A toy robot's forearm is made of two shells, which close round the elbow and the wrist. This is the outer one, the side that everybody sees.

Datum: the elbow axis; x outward from the seam, z up along the arm.

- Upper arm: 9 mm wide, with 4 mm pegs that reach x = 6.5. From the elbow axis it is 3.6 mm deep to the front and 5.2 mm to the rear, and its front edges are bevelled. The elbow stops at -10 and 80 degrees.
- Hand: a 6 mm stem turns endlessly about z. Its collar lies at z = -15.9 and the underside of its 8.2 mm head at z = -13.5; an O-ring under the head needs 0.78 mm.
- The hand's ring is centred at z = -26.2 and sweeps a radius of about 10.5 mm. The shell should shield its upper part from knocks.
- Inner shell: one 2 mm tapping screw at z = -8.5, with a 4.5 mm socket 0.8 mm deep.
- Load: 67 N on the hand, away from the elbow, shared by both shells.
- 200,000 a year.

Because this is the visible side, I want no screw or hole through its skin. The elbow hole is blind, 4.2 mm wide, and the screw enters from the inner shell into a post whose hole ends under the surface. The post reaches 0.8 mm past the seam and locates the two halves there; the upper arm's pegs, one in each shell, keep them from turning about it.

It is ABS, injection moulded, with a 1.3 mm wall, which grows to 1.9 mm under the raised plate, since the inside doesn't follow it. The hand's head needs something firm to pull on: between collar and head there are 2.4 mm, and less 0.78 mm for the O-ring that leaves a floor of 1.6 mm. The eye in it is 6.2 mm wide, so the head laps it by 1 mm.

A notch at the top lets the elbow bend, and its two ends are the stops. They lean 3 degrees where the mould shuts, so the link meets them at their edges.

Below the wrist the shell runs on as a tapering guard to z = -23.6, hollowed to let the hand turn. Its root is cored out to avoid a thick lump. A raised plate of 0.6 mm decorates the outside.

The part in build123d (millimetres):

```python
"""Left forearm outer."""

import math
from functools import cache
from build123d import *

DRAFT = 1.0
CORE_DRAFT = 0.7  # posts, ribs and cored holes
SHUT_OFF = 3  # the edges of openings at which the mould's halves shut on each other
STOP_RELIEF = 0.2  # what that lean opens a stop by at the seam; the link meets it at its edges
PILOT_D, CLEAR_D, HEAD_BORE_D = 1.6, 2.3, 4.4  # for 2 mm tapping screws
POST_D, TUBE_D, SEAT = 4.2, 6.4, 1.3  # screw post, the tube that meets it, the floor under the head
SPIGOT = 0.8  # each post enters its tube so far
PLAY = 0.15
BEND = (-10, 80)
LINK_T = 7.2
LINK_W = 9
LINK_BACK = 5.2
ELBOW_D = 4
ELBOW_PEG = 2
FOREARM_RIM = [(0, -28, 3.2), (6.5, -26, 3), (9.5, -15, 2.9), (8.6, -4, 2.8), (6.6, 5.6, 2.6), (0, 6, 2.4)]
FOREARM_CROWN = {1: ((0, -17), (9, 14), 11.6), -1: ((0, -10), (9, 14), 7)}
WRIST_Z, GUARD_TIP, PLATE_RISE, PLATE_INSET, ELBOW_BEVEL = -15.9, -23.6, 0.6, 0.9, 1.2
FOREARM_WALL = 1.3
FOREARM_SCREW = (0, -8.5)
WRIST_D = 6
WRIST_FLOOR = 1.6
HAND_Z = -26.2
RUN = 0.2


def polar(radius, angle, about=(0, 0)):
    return about[0] + radius * math.cos(math.radians(angle)), about[1] + radius * math.sin(math.radians(angle))


def slope(angle):
    return math.tan(math.radians(angle))


def peg(at, z0, z1, d, draft=CORE_DRAFT, on=Plane.XY):
    """A pin or hole that is d across at z0, and widens by its draft toward z1."""
    foot = Plane(on.from_local_coords((*at, z0)), x_dir=on.x_dir, z_dir=on.z_dir * math.copysign(1, z1 - z0))
    length = abs(z1 - z0)
    return Solid.make_cone(d / 2, d / 2 + length * slope(draft), length, foot) if draft else Solid.make_cylinder(d / 2, length, foot)


def outline(points, radius=0):
    """A flat polygon with round corners: one radius, or one for each corner."""
    face = Face(Wire.make_polygon([(*p, 0) for p in points]))
    for p, r in zip(points, radius if isinstance(radius, list) else [radius] * len(points)):
        if r:
            face = face.fillet_2d(r, [face.vertices().sort_by_distance((*p, 0))[0]])
    return face


def rectangle(x0, x1, y0, y1, radius=0):
    return outline([(x0, y0), (x1, y0), (x1, y1), (x0, y1)], radius)


def prism(face, z0, z1, draft=0, on=Plane.XY):
    """The face at z0, extruded to z1; it narrows by its draft."""
    way = on.z_dir * (z1 - z0)
    foot = face.moved(on.offset(z0).location)
    foot = foot if foot.normal_at().dot(way) > 0 else -foot
    return Solid.extrude_taper(foot, foot.normal_at() * way.length, draft) if draft else Solid.extrude(foot, way)


def turned(points, axis=Axis.Z, radius=0):
    """A body of revolution from (radius, place along the axis)."""
    return Solid.revolve(outline(points, radius).moved(Plane.XZ.location), 360, Axis.Z).moved(Plane(axis.position, z_dir=axis.direction).location)


def both_sides(half):
    """A symmetric outline from its +x half, which starts and ends on the middle line."""
    return half + [(-x, *rest) for x, *rest in half[-2:0:-1]]


def mirrored_corners(half):
    """A symmetric polygon from its corners on the +x side."""
    return half + [(-x, y) for x, y in half[::-1]]


def on_spline(controls, u):
    k, t = math.floor(u), u % 1
    weights = ((1 - t) ** 3, 3 * t**3 - 6 * t**2 + 4, -3 * t**3 + 3 * t**2 + 3 * t + 1, t**3)
    return [sum(w * controls[(k + i - 1) % len(controls)][c] for i, w in enumerate(weights)) / 6 for c in range(3)]


def dome(rim, crest, oval, height, grow, side, on=Plane.XY):
    """One sculpted half, lofted from its seam up to its crest through sections that shrink and turn into an oval.
    rim: the seam's spline controls (x, y, fullness), anticlockwise; fullness 2 is elliptic, 4 nearly square.
    grow: offset of the whole surface; side: 1 or -1, the side of the seam on which it lies."""
    mean = sum(p[2] for p in rim) / len(rim)

    def spot(u, t):
        x, y, n = on_spline(rim, u)
        reach = Vector(x - crest[0], y - crest[1])
        way, n = reach.normalized(), mean + (n - mean) * math.cos(t)
        near = 1 / math.hypot(way.X / oval[0], way.Y / oval[1])
        out, up = (v * (abs(math.cos(t)) ** n + abs(math.sin(t)) ** n) ** (-1 / n) for v in (math.cos(t), math.sin(t)))
        return Vector(*crest, height * up) + way * out * (near + (reach.length - near) * out - height * up * slope(1.5))

    sections, count = [], 3 * len(rim)
    for angle in (0, 7, 15, 23, 31, 38, 45, 52, 59, 67, 75, 83, 89):
        points, t = [], math.radians(angle)
        for u in (k / 3 for k in range(count)):
            normal = (spot(u + 0.001, t) - spot(u - 0.001, t)).cross(spot(u, t + 0.001) - spot(u, t - 0.001)).normalized()
            p = spot(u, t) + normal * grow
            points.append(on.from_local_coords((p.X, p.Y, side * {0: 0, 89: height + grow}.get(angle, p.Z))))
        sections.append(Wire([Edge.make_spline(points, periodic=True, parameters=list(range(count + 1)))]))
    return Solid.make_loft(sections)


def tube_holes(at, z, side, on=Plane.XY, socket=True):
    """Counterbore, clearance hole and chamfered socket of a screw tube that meets its post at z and lies on that side of it."""
    holes = [peg(at, z + side * SEAT, z + side * 45, HEAD_BORE_D, on=on), peg(at, z - side, z + side * 2 * SEAT, CLEAR_D, 0, on)]
    r = POST_D / 2 + PLAY
    mouth = [(0, 0), (r, 0), (r + 0.01, SPIGOT - 0.35), (r + 0.4, SPIGOT + 0.04), (0, SPIGOT + 0.04)]
    return holes + [turned(mouth, Axis(on.from_local_coords((*at, z)), on.z_dir * -side))] * socket


def pilot_hole(at, z0, z1, on=Plane.XY):
    """The cored hole for a tapping screw, with a lead-in at z0."""
    way, r, depth = math.copysign(1, z1 - z0), PILOT_D / 2, abs(z1 - z0)
    profile = [(0, -0.2), (r + 0.45, -0.2), (r + 0.05, 0.3), (r + 0.05 - depth * slope(CORE_DRAFT), depth), (0, depth)]
    return turned(profile, Axis(on.from_local_coords((*at, z0)), on.z_dir * way))


FRONT = Plane.XZ  # across, up, forward


def rib(x0, x1, z0, z1, start, end, on=FRONT):
    """A rib that has that section at start, and thickens by its draft toward the wall at end."""
    more = abs(end - start) * slope(CORE_DRAFT)
    return prism(rectangle(min(x0, x1) - more, max(x0, x1) + more, z0 - more, z1 + more), end, start, CORE_DRAFT, on)


CHEEK = LINK_W / 2 + 0.02
SIDEWAYS = Plane.YZ  # back, up, outward


def elbow_corner(s, grow):
    """The bevel of the link's front edges, which the forearm's notch follows."""
    x, y, bevel = LINK_W / 2 + 1, -LINK_T / 2 - 1, ELBOW_BEVEL + grow + 2
    return outline([(s * x, y), (s * (x - bevel), y), (s * x, y + bevel)])


@cache
def forearm_body(half, grow=0.0):
    return dome([(y, z, n if half > 0 else 3.6) for y, z, n in both_sides(FOREARM_RIM)], *FOREARM_CROWN[half], grow, half, SIDEWAYS)


def forearm_plate():
    """The raised plate on the outer half."""
    seam = forearm_body(1, -PLATE_INSET).faces().filter_by(GeomType.PLANE).sort_by(Axis.X)[0]
    return forearm_body(1, PLATE_RISE) & Solid.extrude(seam.moved(Pos(1, 0, 0)), (15, 0, 0))


def elbow_notch(half):
    """The notch for the link; its two ends are the elbow's stops."""
    back, front = ([polar(reach, angle + 90, polar(thick + STOP_RELIEF, angle + turn)) for reach in (-4, 14)] for angle, thick, turn in ((BEND[0], LINK_BACK, 0), (BEND[1], LINK_T / 2, 180)))
    notch = prism(outline([back[0], back[1], (front[1][0], 14), front[1], front[0]]), -half * 0.5, half * CHEEK, SHUT_OFF, SIDEWAYS)
    return notch - prism(elbow_corner(half, 0), 4.5, 16).moved(Rot(BEND[1], 0, 0))


@cache
def forearm_shell(half):
    """The outer (1) or inner (-1) half; its origin is the elbow. The outer one runs on over the hand."""
    cheek = half * CHEEK
    with BuildPart() as room:
        add(forearm_body(half, -FOREARM_WALL))
        floor = rib(-15, 15, -40, WRIST_Z + WRIST_FLOOR, -half * 0.5, half * 15, SIDEWAYS)
        if half > 0:  # the guard's root is cored out
            floor -= prism(outline(mirrored_corners([(4, WRIST_Z - 4.5), (5.4, WRIST_Z - 0.2)]), 0.6), 3, 15, DRAFT, SIDEWAYS)
        add(floor, mode=Mode.SUBTRACT)
        add([peg((0, 0), half * 3, half * 15, ELBOW_D + 2.6, on=SIDEWAYS), peg(FOREARM_SCREW, 0, half * 15, POST_D if half > 0 else TUBE_D, on=SIDEWAYS)], mode=Mode.SUBTRACT)
    with BuildPart() as shell:
        add(forearm_body(half))
        if half > 0:
            add(forearm_plate())
        add(room.part, mode=Mode.SUBTRACT)
        add(elbow_notch(half), mode=Mode.SUBTRACT)
        # room for the hand to turn, and the guard's outline
        add(turned([(0, WRIST_Z + 0.1), (7, WRIST_Z - 0.1), (9.1, HAND_Z + 6.5), (10.3, HAND_Z + 4), (11, HAND_Z), (11, -35), (0, -35)]), mode=Mode.SUBTRACT)
        guard = [(7, WRIST_Z - 0.4), (4.6, GUARD_TIP), (-4.6, GUARD_TIP), (-7, WRIST_Z - 0.4)] if half > 0 else []
        below = outline([(15, WRIST_Z - 0.4), *guard, (-15, WRIST_Z - 0.4), (-15, -35), (15, -35)], [0, *([1, 5, 5, 1] if guard else []), 0, 0, 0])
        add(prism(below, -half * 0.5, half * 15, DRAFT, SIDEWAYS), mode=Mode.SUBTRACT)
        eye = (WRIST_D + RUN) / 2
        add([turned([(0, WRIST_Z - 0.1), (eye + 0.4, WRIST_Z - 0.1), (eye, WRIST_Z + 0.3), (eye, WRIST_Z + 2), (0, WRIST_Z + 2)]),
             peg((0, 0), cheek - half, cheek + half * (ELBOW_PEG + (0.2 if half > 0 else 2)), ELBOW_D + RUN, 0, SIDEWAYS)], mode=Mode.SUBTRACT)
        if half > 0:
            add(peg(FOREARM_SCREW, -SPIGOT, 0, POST_D - 2 * SPIGOT * slope(CORE_DRAFT), on=SIDEWAYS))
            add(pilot_hole(FOREARM_SCREW, -SPIGOT, 9.5, SIDEWAYS), mode=Mode.SUBTRACT)
        else:
            add(tube_holes(FOREARM_SCREW, -SPIGOT, -1, SIDEWAYS), mode=Mode.SUBTRACT)
    return shell.part


result = forearm_shell(1)
```
